- Carries a robot's cable reel on the side of its arm pedestal, and shields the reel's motor.
- Datum: centre of the bolting face on the pedestal; x outboard, y rearward, z up.
- Pedestal: three M5 threads on a 22 mm circle, one at the top, 8 mm deep.
- Reel's gear plate: its flat face is at x 47. Screws join it at (y −14, z 47), (−14, 81) and (26, 82); M4 in each case, the first two threaded in the plate.
- Motor, already fixed to that plate: 42 mm across, 28 long, centred on y 7.5, z 64. Its 3 mm lead, with a grommet for a 6 mm square notch, leaves downward beside the plate.
- Cable pull of 48 N at the mast's top, 390 mm away: about 19 N m about x.
- Rain. 30 a year.

The load path and the motor's cover are the same piece. A bracket with a separate cover would need another seal, so I mill one block of 6061.

The box is 53 × 48 × 42 mm. A 43.5 mm bore, 35 mm deep, clears the motor and leaves 7 mm free behind it. The thinnest outer wall is 2.2 mm, at the top. The lead is already wired when the box goes on, so its 6 mm notch is open toward the plate and slides over the grommet.

Below the box, an 8 mm tongue with a 42 mm round boss reaches the pedestal. The boss stands 5 mm proud, so the leg touches only there. Three countersunk M5 screws hold it. At 19 N m each takes 19 / (3 × 0.011) = 580 N in shear.

Two long M4 holes run through the box into the plate, counterbored 5 mm. The third screw comes from the plate's side into a thread here.

The model, in CadQuery:

```python
"""Reel leg, in the robot's coordinates: the brief's datum lies at x 27, y 218, z 202, with the same axes."""

import math
import cadquery as cq

THREADS = {2: (0.4, 2.4, 3.8, 1.5), 3: (0.5, 3.4, 5.5, 2.5), 4: (0.7, 4.5, 7, 3), 5: (0.8, 5.5, 8.5, 4), 6: (1, 6.6, 10, 5), 8: (1.25, 9, 13, 6)}
NOTCH = 6
CHEEK_X = 19
CHEEK_T = 8
DRIVE_X = -CHEEK_X - CHEEK_T  # the pedestal's far face; the leg's bolting face lies at -DRIVE_X
REEL_Y = 283
REEL_Z = 287
REEL_MODULE = 0.8
REEL_TEETH = 136
REEL_PINION_TEETH = 17
REEL_MOTOR_ANGLE = 20
REEL_MOTOR_D = 42
REEL_ROOM = 35
REEL_CENTRES = REEL_MODULE * (REEL_TEETH + REEL_PINION_TEETH) / 2
REEL_MOTOR = (REEL_Y - REEL_CENTRES * math.cos(math.radians(REEL_MOTOR_ANGLE)), REEL_Z - REEL_CENTRES * math.sin(math.radians(REEL_MOTOR_ANGLE)))
REEL_BOX, REEL_XS, LEG_AT = (197, 250, 242, 290), (32, 40, 74), (218, 202)  # x: back of tongue and box, front of tongue, gear plate's flat face
REEL_BOX_HOLES = [(204, 249), (204, 283)]
REEL_INNER_HOLE = (244, 284)


def at_x(x, centre=(0, 0)):
    return cq.Workplane("YZ", origin=(x, *centre))


(back, face, end), (y, z) = REEL_XS, LEG_AT
y0, y1, z0, z1 = REEL_BOX

box = (
    cq.Workplane(origin=(back, y0, z0))
    .box(end - back, y1 - y0, z1 - z0, centered=False)
    .edges("|X")
    .fillet(7)
)
tongue = (
    at_x(back)
    .moveTo(y0, z0 + 10)
    .lineTo(y0, z)
    .threePointArc((y, z - 21), (y + 21, z))
    .lineTo(y + 21, z0 - 4)
    .tangentArcPoint((y + 25, z0), relative=False)
    .lineTo(y + 21, z0 + 10)
    .close()
    .extrude(face - back)
)
boss = at_x(back, LEG_AT).circle(21).extrude(-DRIVE_X - back)
part = box.union(tongue).union(boss)

part = part.copyWorkplane(at_x(end)).pushPoints([REEL_MOTOR]).circle((REEL_MOTOR_D + 1.5) / 2).cutBlind(-REEL_ROOM)
# open notch, which slides over the motor's lead and its grommet
part = (
    part.copyWorkplane(at_x(end))
    .pushPoints([(REEL_MOTOR[0], (z0 + REEL_MOTOR[1]) / 2)])
    .rect(NOTCH, REEL_MOTOR[1] - z0)
    .cutBlind(-NOTCH)
)

# clearance holes, countersunk for ISO 10642
part = (
    part.copyWorkplane(at_x(face, LEG_AT))
    .polarArray(11, 90, 360, 3)
    .cskHole(THREADS[5][1], 2 * 1.12 * 5, 90, depth=face + DRIVE_X)
)

# clearance holes, counterbored for ISO 4762
part = part.copyWorkplane(at_x(back)).pushPoints(REEL_BOX_HOLES).circle(THREADS[4][1] / 2).cutBlind(end - back)
part = part.copyWorkplane(at_x(back)).pushPoints(REEL_BOX_HOLES).circle((THREADS[4][2] + 0.5) / 2).cutBlind(5)

# tapped blind hole
size, pitch, depth = 4, THREADS[4][0], 8.5
pilot_r, pilot_depth = (size - pitch) / 2, depth + 2 * pitch
tapped = (
    cq.Workplane("XY", origin=(end, *REEL_INNER_HOLE))
    .polyline([
        (0, 0),
        (0, size / 2),
        (-depth, size / 2),
        (-depth, pilot_r),
        (-pilot_depth, pilot_r),
        (-pilot_depth - pilot_r / math.tan(math.radians(70)), 0),
    ])
    .close()
    .revolve(360, (0, 0, 0), (1, 0, 0))
)

result = part.cut(tapped)
```
